- Datum: joint face on the motor housing; plus is rearward, y is up.
- Job: closes a servo motor's rear and carries its bearing, resolver and connectors.
- Housing: bore 99, O-ring 95 x 2, M4 threads at (±50, ±27.1), 3 mm dowel at (26.5, −49).
- Bearing 47 x 14, from −18.5 to −4.5, must slide but not creep round; 226 N. A spring 3 high sits behind it. The potted winding around leaves a 60 mm bore.
- Resolver: 36.8 across, seated at +3.5, rim 4 thick. Three cleats with M3 screws at radius 23.5 rest on its rim and on a land from radius 26.
- Two connectors on top, y = 54, at +13.5 and x = ±16: M2.5 screws 19.8 apart, ports 17.
- Cover at +30: spigot 90.92 x 4.8, M3 screws at (±48.7, ±15.5).
- Five winding leads pass through; one earth screw.
- IP67, caustic foam. Our pressure die needs thin, even walls.
- 3,000 yearly.

Under the connectors the wall must be thick enough for blind threads: it is more than 9 mm at the M2.5 holes, and these are drilled 7.7 deep, so they never reach the inside. Such lumps suit a gravity die, not our pressure die. The shield is cast in A356, then turned from both sides, milled on top, drilled and coated.

A 4 mm web parts bearing from resolver. Both seats are turned, the bearing's to 47.02 so that its ring slides. An O-ring groove in that seat gives a 1.5 mm cord 20 % squeeze, which stops the ring from creeping.

Two curved windows, 11 mm wide at radius 36, pass the leads well outside the bearing. The M3 threads for the cleats start 0.5 mm below the rim and the outer land, so each cleat bridges between the two and clamps.

The side flats narrow behind four 4 mm lugs, which leaves the M4 heads in reach from behind.

CAD program (build123d, mm):

```python
"""End shield.

z runs rearward from the motor's front flange face, so the joint face, the brief's datum, is at z = 187.5; y is up.
"""

import math
from functools import cache
from build123d import *

FRAME = 108
HALF = FRAME / 2
LEAD_IN = 0.5
LENGTH, HOUSING_END = 220.5, 187.5
FLAT_W, FLAT_DRAFT, EDGE_R = 62, 2, 2
BARREL_R = 53
RAMP = 3
LUG_T, SIDE_FLAT_W, WAIST_R, WAIST_END = 4, 42, 50.5, 209.5
COVER_T = 3
SHIELD_END = LENGTH - COVER_T
STOCK = 1
REAR_BEARING, REAR_BEARING_Z = (20, 47, 14), 169
REAR_SEAT = REAR_BEARING[1] + 0.02
REAR_BEARING_END = REAR_BEARING_Z + REAR_BEARING[2]
WAVE_H = 3
STACKS = 4
STACK_L = 31
CORE_Z = 40
CORE_L = STACKS * STACK_L
CORE_END = CORE_Z + CORE_L
RIB_T = 3
CAST_R = 1.6
CORE_DRAFT = 2
SPIGOT_BORE, SPIGOT_L, SPIGOT_PLAY, SPIGOT_WALL = 99, 7, 0.08, 4.5
SHIELD_GROOVE_D = 95.9
SHIELD_GROOVE_W = 2.65
LUG_SCREW = (50, 27.1)
DOWEL = (26.5, -49)
DOWEL_D = 3
DOWEL_SEAT = 6
DOWEL_PLAY = 0.2
DOWEL_HOLE_L = DOWEL_SEAT + 1
WEB_Z, WEB_T, WEB_HOLE, REAR_HUB_R, SHIELD_ROOM_R = REAR_BEARING_END + WAVE_H, 4, 33, 27.5, 44.4
CREEP_GROOVE_D = 49.4
CREEP_GROOVE_W = 2
CREEP_GROOVE_Z = REAR_BEARING_Z + (REAR_BEARING[2] - CREEP_GROOVE_W) / 2
REAR_HUB_Z, WEB_END = REAR_BEARING_Z - 0.5, WEB_Z + WEB_T
WINDOW_R, WINDOW_W, WINDOW_ANGLE, WINDOW_ARC, SHIELD_RIBS = 36, 11, 120, 32, 4
COVER_BORE = 91
COVER_SPIGOT_L = 4.8
COVER_SCREW = (48.7, 15.5)
EARTH_R = 35
EARTH_ANGLE = 180
EARTH_TOP = 199
EARTH_BOSS = 9
EARTH_FACE = 12
RESOLVER_D = 36.8
RESOLVER_RIM = 4
RESOLVER_Z = 191
RESOLVER_PLAY = 0.04
BOSS_TOP = RESOLVER_Z + RESOLVER_RIM
BOSS_R = 21.5
CLEATS, CLEAT_R, CLEAT_START, CLEAT_BOSS = 3, 23.5, 30, 10
HEEL_R, CLEAT_GAP = 26, 0.5  # each cleat bridges from its heel to the resolver's rim
THREAD_TOP = BOSS_TOP - CLEAT_GAP
CONNECTOR_Z, CONNECTOR_X = 201, 16
BASE_W = 25
BASE_PITCH = 19.8
PORT_D = 17
PORT_DEPTH = 19
LUG_BOLT = (4, 12)
CLEARANCE = {2.5: 2.7, 3: 3.4, 4: 4.5}
PITCH = {2.5: 0.45, 3: 0.5, 4: 0.7, 8: 1.25}
COVER_TAP = (3, 8, 10)
BASE_TAP = (2.5, 6.3, 7.7)
CLEAT_TAP = (3, 5.8, 7)
EARTH_TAP = (4, 8.5, 10.5)
ON_BASE = (Align.CENTER, Align.CENTER, Align.MIN)


def tan(degrees):
    return math.tan(math.radians(degrees))


def polar(r, degrees):
    return r * math.cos(math.radians(degrees)), r * math.sin(math.radians(degrees))


def corners(x, y):
    return [(x, y), (-x, y), (-x, -y), (x, -y)]


LUG_HOLES, COVER_HOLES = corners(*LUG_SCREW), corners(*COVER_SCREW)
CLEAT_ANGLES = [CLEAT_START + 360 / CLEATS * k for k in range(CLEATS)]
CLEAT_HOLES = [polar(CLEAT_R, a) for a in CLEAT_ANGLES]
EARTH_HOLE = polar(EARTH_R, EARTH_ANGLE)
PORTS = [(-CONNECTOR_X, CONNECTOR_Z), (CONNECTOR_X, CONNECTOR_Z)]  # x, z: power, feedback
BASE_HOLES = [(x + u, z + v) for x, z in PORTS for u, v in corners(BASE_PITCH / 2, BASE_PITCH / 2)]


def rounded_outline(points):
    """A face through (x, y) corners; a third number rounds that corner."""
    with BuildSketch() as outline:
        with BuildLine():
            Polyline([p[:2] for p in points], close=True)
        make_face()
        for x, y, radius in (p for p in points if len(p) == 3):
            fillet(outline.vertices().sort_by_distance((x, y, 0))[0], radius)
    return outline.sketch


def half_section(points):
    """A face through (radius, z) corners, to revolve about z."""
    return Plane.XZ * rounded_outline(points)


def ring_section(bore, outside, start, end):
    return half_section([(bore / 2, start), (outside / 2, start), (outside / 2, end), (bore / 2, end)])


def tapped_section(d, tapped, drilled):
    """A blind tapped hole that runs down from z = 0, with its chamfer and the drill's point."""
    core = (d - PITCH[d]) / 2
    return half_section([(0, 0), (d / 2 + 0.2, 0), (d / 2, -0.2), (d / 2, -tapped), (core, -tapped), (core, -drilled), (0, -drilled - core * tan(20))])


def tapped_hole(size):
    with BuildPart(mode=Mode.PRIVATE) as hole:
        revolve(tapped_section(*size), Axis.Z)
    return hole.part


def dowel_hole(d, depth):
    with BuildPart(mode=Mode.PRIVATE) as hole:
        revolve(half_section([(0, 0), (d / 2 + 0.3, 0), (d / 2, -0.3), (d / 2, -depth), (0, -depth - d / 2 * tan(20))]), Axis.Z)
    return hole.part


def body_section(z, barrel_r, side_w=FLAT_W):
    """The body's outline at z: four flats with drafted flanks and rounded edges, on a barrel."""
    flare = HALF / 2 * tan(FLAT_DRAFT)
    with BuildSketch() as section:
        Circle(barrel_r)
        for angle, width in ((0, side_w), (90, FLAT_W), (180, side_w), (270, FLAT_W)):
            Polygon((HALF / 2, -width / 2 - flare), (HALF, -width / 2), (HALF, width / 2), (HALF / 2, width / 2 + flare), align=None, rotation=angle)
        fillet(section.vertices().filter_by(lambda v: math.hypot(v.X, v.Y) > barrel_r - 0.1), EDGE_R)
    return Plane.XY.offset(z) * section.sketch


SPIGOT_Z, SPIGOT_R = HOUSING_END - SPIGOT_L, (SPIGOT_BORE - SPIGOT_PLAY) / 2
SHIELD_GROOVE_Z = HOUSING_END - 2 - SHIELD_GROOVE_W
COVER_SPIGOT_Z = SHIELD_END - COVER_SPIGOT_L


def window_section(z):
    """Two arc slots for the leads, one under each connector."""
    with BuildSketch() as windows:
        for angle in (WINDOW_ANGLE, 180 - WINDOW_ANGLE):
            with BuildLine(mode=Mode.PRIVATE) as path:
                CenterArc((0, 0), WINDOW_R, angle - WINDOW_ARC / 2, WINDOW_ARC)
            SlotArc(path.wire(), WINDOW_W)
    return Plane.XY.offset(z) * windows.sketch


@cache
def shield_casting():
    front, back, lug_back = HOUSING_END - STOCK, SHIELD_END + STOCK, HOUSING_END + LUG_T
    room_foot = SHIELD_ROOM_R - (back - WEB_END) * tan(1.5)
    seat_r, resolver_r, hole_r = REAR_SEAT / 2 - STOCK, RESOLVER_D / 2 - STOCK, WEB_HOLE / 2 - STOCK
    with BuildPart() as casting:
        # lugs, waist, ramp and rim
        extrude(body_section(front, BARREL_R), lug_back - front, dir=(0, 0, 1))
        extrude(body_section(lug_back, WAIST_R, SIDE_FLAT_W), WAIST_END - lug_back, dir=(0, 0, 1))
        loft([body_section(WAIST_END, WAIST_R, SIDE_FLAT_W), body_section(WAIST_END + RAMP, BARREL_R, SIDE_FLAT_W)], ruled=True)
        extrude(body_section(WAIST_END + RAMP, BARREL_R, SIDE_FLAT_W), back - WAIST_END - RAMP, dir=(0, 0, 1))
        # stock under the connectors
        with BuildSketch(Plane.XZ.offset(-HALF - STOCK)):
            with Locations((0, CONNECTOR_Z)):
                RectangleRounded(2 * CONNECTOR_X + BASE_W - 1, BASE_W - 1, CAST_R)
        extrude(amount=1.5 * STOCK, taper=-30)
        # spigot, web and bearing hub
        revolve(half_section([(0, REAR_HUB_Z - STOCK), (REAR_HUB_R, REAR_HUB_Z - STOCK), (REAR_HUB_R + 0.6, WEB_Z, CAST_R), (SPIGOT_R - SPIGOT_WALL - 0.3, WEB_Z, CAST_R), (SPIGOT_R - SPIGOT_WALL, SPIGOT_Z - STOCK),
                              (SPIGOT_R + STOCK, SPIGOT_Z - STOCK), (SPIGOT_R + 1.5 * STOCK, front), (0, front)]), Axis.Z)
        with BuildSketch(Plane.XY.offset(SPIGOT_Z + 1)):
            with PolarLocations((REAR_HUB_R + SPIGOT_R - SPIGOT_WALL) / 2, SHIELD_RIBS):
                Rectangle(SPIGOT_R - SPIGOT_WALL - REAR_HUB_R + 2, RIB_T)
        extrude(amount=WEB_Z - SPIGOT_Z, taper=-2 * CORE_DRAFT)
        # room for the resolver and the leads
        revolve(half_section([(0, BOSS_TOP + STOCK), (BOSS_R, BOSS_TOP + STOCK), (BOSS_R + 0.5, WEB_END, CAST_R), (room_foot, WEB_END, CAST_R), (SHIELD_ROOM_R, back), (0, back)]), Axis.Z, mode=Mode.SUBTRACT)
        # bosses for the cleats and the earth screw
        for places, d, top in ((CLEAT_HOLES, CLEAT_BOSS, BOSS_TOP + STOCK), ([EARTH_HOLE], EARTH_BOSS, EARTH_TOP + STOCK)):
            with BuildSketch(Plane.XY.offset(top)):
                with Locations(*places):
                    Circle(d / 2)
            extrude(amount=WEB_END - top - 1, taper=-2 * CORE_DRAFT)
        # cored seats of the bearing and the resolver
        revolve(half_section([(0, REAR_HUB_Z - STOCK), (seat_r, REAR_HUB_Z - STOCK), (seat_r - 0.7, WEB_Z - STOCK, CAST_R), (hole_r - 0.5, WEB_Z - STOCK), (hole_r, RESOLVER_Z + STOCK),
                              (resolver_r - 0.3, RESOLVER_Z + STOCK), (resolver_r, BOSS_TOP + STOCK), (0, BOSS_TOP + STOCK)]), Axis.Z, mode=Mode.SUBTRACT)
        extrude(window_section(WEB_END), -WEB_T, dir=(0, 0, 1), taper=2 * CORE_DRAFT, mode=Mode.SUBTRACT)
    return casting.part


SPIGOT_PROFILE = [(SPIGOT_R - LEAD_IN, SPIGOT_Z), (SPIGOT_R, SPIGOT_Z + 1), (SPIGOT_R, HOUSING_END)]
REAR_SEAT_PROFILE = [(REAR_SEAT / 2 + LEAD_IN, REAR_HUB_Z), (REAR_SEAT / 2, REAR_HUB_Z + LEAD_IN), (REAR_SEAT / 2, WEB_Z), (WEB_HOLE / 2, WEB_Z), (WEB_HOLE / 2, RESOLVER_Z + 1)]
COVER_BORE_PROFILE = [(COVER_BORE / 2 + 0.4, SHIELD_END), (COVER_BORE / 2, SHIELD_END - 1), (COVER_BORE / 2, COVER_SPIGOT_Z - 0.3), (SHIELD_ROOM_R - 1, COVER_SPIGOT_Z - 1.3)]
RESOLVER_SEAT_R = (RESOLVER_D + RESOLVER_PLAY) / 2
RESOLVER_SEAT_PROFILE = [(HEEL_R, BOSS_TOP), (HEEL_R, THREAD_TOP), (RESOLVER_SEAT_R + 0.3, THREAD_TOP), (RESOLVER_SEAT_R, THREAD_TOP - 0.3), (RESOLVER_SEAT_R, RESOLVER_Z), (WEB_HOLE / 2 - 1, RESOLVER_Z)]
BOSS_FACE_R = CLEAT_R + CLEAT_BOSS / 2 + 1

clear_r = (REAR_HUB_R + SPIGOT_R) / 2
with BuildPart() as shield:
    add(shield_casting())
    # front: hub face, spigot with its O-ring groove, joint face, bearing seat
    revolve(half_section([(0, CORE_END), (0, REAR_HUB_Z), (clear_r, REAR_HUB_Z), (clear_r, SPIGOT_Z), *SPIGOT_PROFILE, (FRAME, HOUSING_END), (FRAME, CORE_END)]), Axis.Z, mode=Mode.SUBTRACT)
    revolve(ring_section(SHIELD_GROOVE_D, FRAME, SHIELD_GROOVE_Z, SHIELD_GROOVE_Z + SHIELD_GROOVE_W), Axis.Z, mode=Mode.SUBTRACT)
    revolve(half_section([(0, REAR_HUB_Z), *REAR_SEAT_PROFILE, (0, RESOLVER_Z + 1)]), Axis.Z, mode=Mode.SUBTRACT)
    revolve(ring_section(WEB_HOLE, CREEP_GROOVE_D, CREEP_GROOVE_Z, CREEP_GROOVE_Z + CREEP_GROOVE_W), Axis.Z, mode=Mode.SUBTRACT)
    # back: joint face, bore for the cover, resolver seat
    revolve(half_section([(0, LENGTH), (FRAME, LENGTH), (FRAME, SHIELD_END), *COVER_BORE_PROFILE, (0, COVER_SPIGOT_Z - 1.3)]), Axis.Z, mode=Mode.SUBTRACT)
    revolve(half_section([(0, BOSS_TOP + 2), (BOSS_FACE_R, BOSS_TOP + 2), (BOSS_FACE_R, BOSS_TOP), *RESOLVER_SEAT_PROFILE, (0, RESOLVER_Z)]), Axis.Z, mode=Mode.SUBTRACT)
    with Locations((*EARTH_HOLE, EARTH_TOP)):
        Cylinder(EARTH_FACE / 2, 2 * STOCK, align=ON_BASE, mode=Mode.SUBTRACT)
    with BuildSketch(Plane.XY.offset(HOUSING_END)):
        with Locations(*LUG_HOLES):
            Circle(CLEARANCE[LUG_BOLT[0]] / 2)
    extrude(amount=LUG_T, mode=Mode.SUBTRACT)
    for places, z, size in ((COVER_HOLES, SHIELD_END, COVER_TAP), (CLEAT_HOLES, THREAD_TOP, CLEAT_TAP), ([EARTH_HOLE], EARTH_TOP, EARTH_TAP)):
        with Locations(*[(x, y, z) for x, y in places]):
            add(tapped_hole(size), mode=Mode.SUBTRACT)
    with Locations(Location((*DOWEL, HOUSING_END), (180, 0, 0))):
        add(dowel_hole(DOWEL_D + DOWEL_PLAY, DOWEL_HOLE_L), mode=Mode.SUBTRACT)
    # top: a milled face for the O-rings, a port and four threads for each connector
    split(bisect_by=Plane.XZ.offset(-HALF), keep=Keep.TOP)
    with Locations(*[Location((x, HALF, z), (-90, 0, 0)) for x, z in PORTS]):
        CounterSinkHole(PORT_D / 2, PORT_D / 2 + 0.3, PORT_DEPTH, 90)
    with Locations(*[Location((x, HALF, z), (-90, 0, 0)) for x, z in BASE_HOLES]):
        add(tapped_hole(BASE_TAP), mode=Mode.SUBTRACT)

result = shield.part
```
